A measuring rod brings a joint's output angle to an encoder reader. This small part fixes the magnetic ring to the rod and gives the rod's end a bearing. Heights are from the joint's mounting plane.

- Rod: Ø3.5, tip at 55, M2 thread 5.2 deep. A Ø3 shim with a Ø2.05 hole, 0.5 thick nominally and picked from 0.1 to 0.9, lies on the tip and sets the ring's height.
- Ring: bore 6.02, outside Ø24.5, from 52 to 53.5, bonded on, with 0.3 mm of air to the reader above.
- Bearing: 6 × 10 × 3, from 54.1 to 57.1.
- Below, a shaft end at 50.5 turns at up to 2,400 rpm in a Ø12 recess. Don't touch it.
- The ring must come off for repair without breaking a bond.
- Yearly need: 300.

Run-out between rod, ring and bearing can disturb the angle reading, so all three seats are on one short piece. It is turned from 303 stainless, then reamed for the rod in a collet that holds its journal.

A single Ø5.995 journal carries both the ring and the bearing. The ring rests on a Ø10 shoulder at 52. The underside is at 51.3, which leaves 0.8 mm to the fast shaft end, and the shoulder, narrower than the Ø12 recess, stays clear of its rim.

The rod enters a Ø3.51 bore about 4 mm long, so play is 0.01 mm. The bore ends at a floor at 55.5, which rests on the shim: a thicker shim lifts the ring toward the reader. One M2 × 6 screw through a 2.2 mm hole clamps the 1.6 mm floor down and leaves 3.9 mm in the rod's thread. Undoing it frees hub and ring together.

CAD program (build123d, mm):

```python
"""Output ring hub."""

from build123d import *

REAM_STOCK = 0.2
K5 = 0.005
REGISTER = 0.01  # play of the rod in the hub's bore, on the diameter, H6/h6
BREAK = 0.3
ROD_D = 3.5
ROD_L = 73
ROD_IN = 11
PILOT_TOP = -7
ROD_FOOT = PILOT_TOP - ROD_IN
ROD_TOP = ROD_FOOT + ROD_L
ROD_SHIM_T = 0.5
HUB_FLOOR, HUB_HOLE = ROD_TOP + ROD_SHIM_T, 2.2  # the output ring's hub is screwed down on it
OUTPUT_RING = (6, 24.5, 52)
RING_SHOULDER, RING_SHOULDER_T = 2, 0.8
TIP_D = OUTPUT_RING[0]
TIP_B = 3
TIP_Z = 54.1
TIP_TOP = TIP_Z + TIP_B


def section(*corners):
    """Half section for a revolve about z, from corners (diameter, z) or (diameter, z, chamfer); a negative chamfer is a radius."""
    with BuildSketch() as half:
        Polygon(*[(c[0] / 2, c[1]) for c in corners], align=None)
        for d, z, size in (c for c in corners if len(c) == 3):
            corner = half.vertices().sort_by_distance((d / 2, z, 0))[0]
            chamfer(corner, size) if size > 0 else fillet(corner, -size)
    return Plane.XZ * half.sketch


shoulder, bore, journal = OUTPUT_RING[2], ROD_D + REGISTER, TIP_D - K5
rim, under = TIP_D + 2 * RING_SHOULDER, shoulder - RING_SHOULDER_T + 0.1
with BuildPart() as hub:
    revolve(section((bore, under, BREAK), (rim, under), (rim, shoulder), (journal, shoulder), (journal, TIP_TOP, BREAK), (HUB_HOLE, TIP_TOP), (HUB_HOLE, HUB_FLOOR),
                    (bore - REAM_STOCK, HUB_FLOOR), (bore - REAM_STOCK, HUB_FLOOR - BREAK / 2), (bore, HUB_FLOOR - BREAK / 2)), Axis.Z)

result = hub.part
```
